- Upper left member of a fraction collector's side frame. A motorised bridge rolls along it.
- Datum: middle of the bar's length. The frame is 480 mm long and 15 mm wide.
- Two 15 mm square uprights meet its underside, centred at ±232.5 mm.
- A toothed rack and its backing rail, together 15 mm wide, lie along the top.
- A flexible magnetic strip, 470 x 12 mm, must cling to the inner face.
- Each end takes a plug with an 11.6 mm square shank, 35 mm long, with an M4 cross thread 25 mm from the bar's end.
- A stand-rod clamp sits on the outer face. Its two M3 threads face the bar at ±7.5 mm, and their screws may not show outside.
- Load: up to 25 N rolling, with little sag.
- Dry laboratory, occasional splashes. 150 a year.

The magnetic strip calls for a ferromagnetic bar and the end plugs call for a hollow one. I use 15 mm square S235 tube with 1.5 mm wall, sawn to 480 mm, drilled, and powder coated after welding. The 12 mm bore leaves 0.2 mm around each plug shank. The 1.5 mm corner radii leave a flat exactly 12 mm wide for the strip.

With 25 N halfway between the uprights, the sag is 25 x 465³/(48 x 205,000 x 2,491) = 0.1 mm.

The plug screws pass through 4.5 mm holes in the outer wall, 25 mm from each end. The clamp's screws have to go in from inside the tube. The outer wall therefore has 3.4 mm holes at ±7.5 mm, and the inner wall has 6.5 mm holes opposite, wide enough for a 5.7 mm screw head. The strip later covers these access holes.

The model, in build123d:

```python
"""Left top bar."""

from build123d import *

UP = (Align.CENTER, Align.CENTER, Align.MIN)
SIDES = (-1, 1)  # left and right, or front and rear
CLEAR = {2.5: 2.9, 3: 3.4, 4: 4.5, 5: 5.5}  # clearance holes for screws
FRAME_L = 480
TUBE, TUBE_R = 15, 1.5
TUBE_WALL = 1.5
VENT = 3
CAP_SCREW = 25
CLAMP_FIX = 7.5
ACCESS = 6.5


def drill(points, way, d, depth, core=None, deeper=0):
    """Holes from points along way, in the open part; a blind thread has its core hole deeper."""
    with Locations(*[Plane(p, z_dir=way) for p in points]):
        Cylinder(d / 2, depth, align=UP, mode=Mode.SUBTRACT)
        if core:
            Cylinder(core / 2, depth + deeper, align=UP, mode=Mode.SUBTRACT)


def square_tube(plane, length):
    with BuildPart() as tube:
        with BuildSketch(plane):
            RectangleRounded(TUBE, TUBE, TUBE_R)
            Rectangle(TUBE - 2 * TUBE_WALL, TUBE - 2 * TUBE_WALL, mode=Mode.SUBTRACT)
        extrude(amount=length / 2, both=True)
    return tube.part


CAP_SCREWS = [s * (FRAME_L / 2 - CAP_SCREW) for s in SIDES]
length = FRAME_L
caps = True
clamp = True

with BuildPart() as bar:
    add(square_tube(Plane.XZ, length))
    if caps:
        drill([(0, y, 0) for y in CAP_SCREWS], (-1, 0, 0), CLEAR[4], TUBE)
    if clamp:  # the rod clamp's screws go in from inside
        drill([(0, s * CLAMP_FIX, 0) for s in SIDES], (-1, 0, 0), CLEAR[3], TUBE)
        drill([(0, s * CLAMP_FIX, 0) for s in SIDES], (1, 0, 0), ACCESS, TUBE)
    if not caps and not clamp:  # vent for welding
        drill([(0, 0, 0)], (0, 0, -1), VENT, TUBE)

result = bar.part
```
